Clamps a servo motor's rear bearing on the shaft and carries the encoder's magnet. Datum: the bearing's rear face, backward positive.

- Bearing: inner ring 6 bore and 9 outside; the seal and outer ring beyond it must not be touched.
- Shaft: a 6.004 journal out to 1.45, then an M4 x 0.5 thread out to 6.45, with a 1 mm neck at its start.
- Magnet: 6 across, 2.5 thick, magnetised across, bonded in, on the shaft's axis.
- Angle sensor: its face is at 10.2, and it wants a gap of about 1.
- Bearing retainer round it: 13.6 bore.
- 54 N of shaft thrust, 6000 rpm, frequent reversals; it must not work loose.
- Tightened with a spanner, through the open rear of the motor.

The part is a nut with a magnet pocket. It is turned in brass, which does not draw the magnet's field away from the sensor.

- An M4 thread alone would leave the magnet off centre, so the first 1.8 mm is bored to 6.03 and pilots on the ground journal.
- The nose is 8.2 across and presses only on the 9 mm inner ring, clear of the seal.
- Length is 9.2 mm, which puts the magnet's face 1 mm from the sensor.
- The pocket is 6.04 across and 2.5 deep, so the magnet lies flush, with a thin film of adhesive round it.
- The body is 9 mm across, with two flats 8 mm apart and 4 mm long at the magnet's end, where a spanner can reach.
- Tightened to 0.5 N m it clamps with about 0.5 / (0.2 × 0.004) = 625 N, far above the 54 N thrust. Thread locker holds it through reversals.

CAD program (CadQuery, mm):

```python
"""Magnet hub. The nut of the rear bearing, piloted on the shaft; it carries the encoder's magnet."""

import cadquery as cq

LEAD_IN = 0.3
STUB_THREAD = 4
REAR_BEARING = (6, 17, 6)  # 606-2RS, fixed
GLUE = 0.02
HUB_D, HUB_NOSE_D, HUB_NOSE_L, HUB_L = 9, 8.2, 1.5, 9.2
HUB_BORE_L, HUB_FLATS, HUB_FLATS_L = 1.8, 8, 4
HUB_PLAY = 0.03
SENSE_MAGNET = (6, 2.5)


def turned(points):
    """A solid of revolution about z through (radius, z) points."""
    return cq.Workplane("XZ").polyline(points).close().revolve(360, (0, 0, 0), (0, 1, 0))


r, bore, pocket, floor, c = HUB_D / 2, (REAR_BEARING[0] + HUB_PLAY) / 2, SENSE_MAGNET[0] / 2 + GLUE, HUB_L - SENSE_MAGNET[1], LEAD_IN
hub = turned([(bore + c, 0), (HUB_NOSE_D / 2, 0), (HUB_NOSE_D / 2, HUB_NOSE_L), (r, HUB_NOSE_L + r - HUB_NOSE_D / 2), (r, HUB_L - c), (r - c, HUB_L),
              (pocket + c, HUB_L), (pocket, HUB_L - c), (pocket, floor), (STUB_THREAD / 2, floor), (STUB_THREAD / 2, HUB_BORE_L), (bore, HUB_BORE_L), (bore, c)])
flats = (  # flats for a spanner
    cq.Workplane("XY", origin=(0, 0, HUB_L))
    .pushPoints([(0, -HUB_FLATS / 2 - 1), (0, HUB_FLATS / 2 + 1)])
    .rect(HUB_D, 2)
    .extrude(-HUB_FLATS_L)
)

result = hub.cut(flats)
```
